Inside each wing of a drone, something must tie the rotor boom to the two spar sleeves. Design that piece, 800 a year.

Datum: x aft from the nose, y from the boom's axis, z up from the face on which the boom clamps seat. Millimetres.

- Clamps: two M3 screws each, from below, at x 455 and 570, y ±16.5. They go into heat-set inserts 5 long, for 4.0 holes.
- Boom: 25 diameter, axis at z -15. A slot in its top, 36 x 12 at x 513, must be keyed, and the cables come up through it with plugs of 15.5 x 8.1.
- Sleeves, along y: 18 diameter at x 455.3, z 26.7; 12 diameter at x 575.1, z 20.6. They are bonded in.
- Cables leave to both sides near x 515.
- Wing pocket: x 440.5 to 588.5, narrowing to 587.3 at the foot, and 42.4 wide. Its roof runs through (x, z) 441, 37.4; 456, 38.7; 501, 37.4; 551, 31.9; 588, 27.5, and is bonded on.

Worst load: one rotor at full thrust, 34 N up at x 23. Damp air is normal.

One rotor alone levers the boom about its front clamp. The rear clamp then pulls down with 34 x (455 - 23) / 115 = 128 N, or 64 N on each insert. Over an insert's 4 x 5 mm wall that is about 1 MPa.

I choose an open box, injection moulded in glass-filled nylon. It is stiff, and swells less in damp air than plain nylon, so the sleeves stay in line. At 800 a year the mould pays.

The walls are 2 mm with 0.7 degrees of draft, and the box opens upward. Its rim follows the pocket's roof for the bond. Slides in the mould form the sleeves' holes, 0.2 mm over size, and a 64 x 20 mm cable window in both sides.

Four bosses, 8.6 mm across, rise to z 8 round the insert holes. Under the floor a 5 mm snout, 35.6 x 11.6 mm, enters the boom's slot and keys it. Its 33 x 9 mm bore passes the plugs.

The part in FreeCAD (millimetres):

```python
"""Hardpoint. A box round both spar sleeves whose foot carries the boom clamps; its snout keys the boom and leads the wires in."""

import math

import FreeCAD as App
import Part
from FreeCAD import Vector

SIDES = (-1, 1)
PLAY = 0.2  # round whatever is glued into a moulding
DRAFT = 0.7  # of the injection mouldings
INSERT_D = 4
INCIDENCE = 2.9
WING = App.Placement(Vector(380, 0, 165), App.Rotation(Vector(0, 1, 0), INCIDENCE))
SPAR_Z = 7.5
SPARS = (75, 16, 18, 700), (195, 10, 12, 470)
BOOM_Z = 127
CLAMP_X, CLAMP, CLAMP_GAP, CLAMP_PITCH = (455, 570), (41, 14.5, 10), 1, 33
HARDPOINT_TOP, HARDPOINT_W = [(60, 17.5), (75, 19.5), (120, 20.5), (170, 17.5), (208, 15)], 42
HARDPOINT_X, HARDPOINT_WALL = (441.5, 587), 2
SNOUT_X, SNOUT = 513, (36, 12)  # cable way into the boom
WIRING_AT = (135, 285)


def at(place, x=0, y=0, z=0):
    """A point of that frame."""
    return place.multVec(Vector(x, y, z))


HARDPOINT_FOOT = BOOM_Z + CLAMP_GAP / 2 + CLAMP[1]


def rounded_rectangle(x, z, length, width, radius):
    """A level wire centred on (x, 0, z)."""
    a, b = length / 2, width / 2
    i, j = a - radius, b - radius
    up = Vector(0, 0, 1)
    return Part.Wire([
        Part.makeLine(Vector(x + a, -j, z), Vector(x + a, j, z)),
        Part.makeCircle(radius, Vector(x + i, j, z), up, 0, 90),
        Part.makeLine(Vector(x + i, b, z), Vector(x - i, b, z)),
        Part.makeCircle(radius, Vector(x - i, j, z), up, 90, 180),
        Part.makeLine(Vector(x - a, j, z), Vector(x - a, -j, z)),
        Part.makeCircle(radius, Vector(x - i, -j, z), up, 180, 270),
        Part.makeLine(Vector(x - i, -b, z), Vector(x + i, -b, z)),
        Part.makeCircle(radius, Vector(x + i, -j, z), up, 270, 360),
    ])


def drafted_block(x, z, length, width, radius, height, draft):
    """A rounded block from z over the height; it narrows with a positive draft."""
    grow = -abs(height) * math.tan(math.radians(draft))
    start = rounded_rectangle(x, z, length, width, radius)
    end = rounded_rectangle(x, z + height, length + 2 * grow, width + 2 * grow, radius + grow)
    return Part.makeLoft([start, end], True, True)


def hardpoint_side():
    """All that lies under the hardpoint's rim, which follows the wing's upper skin; z = 0 is its foot."""
    rim = [(p.x, p.z - HARDPOINT_FOOT) for p in (at(WING, x, 0, z) for x, z in HARDPOINT_TOP)]
    outline = [(400, -50), (640, -50), (640, rim[-1][1]), *rim[::-1], (400, rim[0][1]), (400, -50)]
    side = Part.Face(Part.makePolygon([Vector(x, -HARDPOINT_W, z) for x, z in outline]))
    return side.extrude(Vector(0, 2 * HARDPOINT_W, 0))


def hardpoint_box(inset):
    (x0, x1), high = HARDPOINT_X, 42
    return drafted_block((x0 + x1) / 2, inset, x1 - x0 - 2 * inset, HARDPOINT_W - 1 - 2 * inset, 3 - inset, high, -DRAFT)


def hardpoint_blank():
    blank = hardpoint_box(0).common(hardpoint_side())
    snout = drafted_block(SNOUT_X, 0, SNOUT[0] - 2 * PLAY, SNOUT[1] - 2 * PLAY, 3, -5, DRAFT)
    return blank.fuse(snout).removeSplitter()


def hardpoint_room():
    """Its hollow round the bosses, the inserts' holes and the snout's bore."""
    screws = [(x, side * CLAMP_PITCH / 2) for x in CLAMP_X for side in SIDES]
    boss_r = INSERT_D + 0.3
    boss_top_r = boss_r - 8 * math.tan(math.radians(DRAFT))
    room = hardpoint_box(HARDPOINT_WALL)
    room = room.cut([Part.makeCone(boss_r, boss_top_r, 8, Vector(x, y, 0)) for x, y in screws])
    holes = [Part.makeCylinder(INSERT_D / 2, 10, Vector(x, y, -1)) for x, y in screws]
    bore = drafted_block(SNOUT_X, -6, SNOUT[0] - 3, SNOUT[1] - 3, 1.7, 9, -DRAFT)
    return room.multiFuse(holes + [bore]).removeSplitter()


def hardpoint_windows():
    """Through both side walls: the sleeves' holes and the wires' window."""
    windows = []
    for x, _, sleeve, _ in SPARS:
        windows.append(Part.makeCylinder((sleeve + PLAY) / 2, 2 * HARDPOINT_W, Vector(x, -HARDPOINT_W, SPAR_Z), Vector(0, 1, 0)))
    window = Part.makeBox(64, 2 * HARDPOINT_W, 20, Vector(WIRING_AT[0] - 32, -HARDPOINT_W, 4.5 - 10))
    windows.append(window.makeFillet(5, [e for e in window.Edges if e.BoundBox.YLength > HARDPOINT_W]))
    place = App.Placement(Vector(0, 0, -HARDPOINT_FOOT), App.Rotation()) * WING
    return [w.transformed(place.toMatrix()) for w in windows]


box = hardpoint_blank().cut(hardpoint_room())
box = box.cut(hardpoint_windows())

result = box.removeSplitter()
Part.show(result)
```
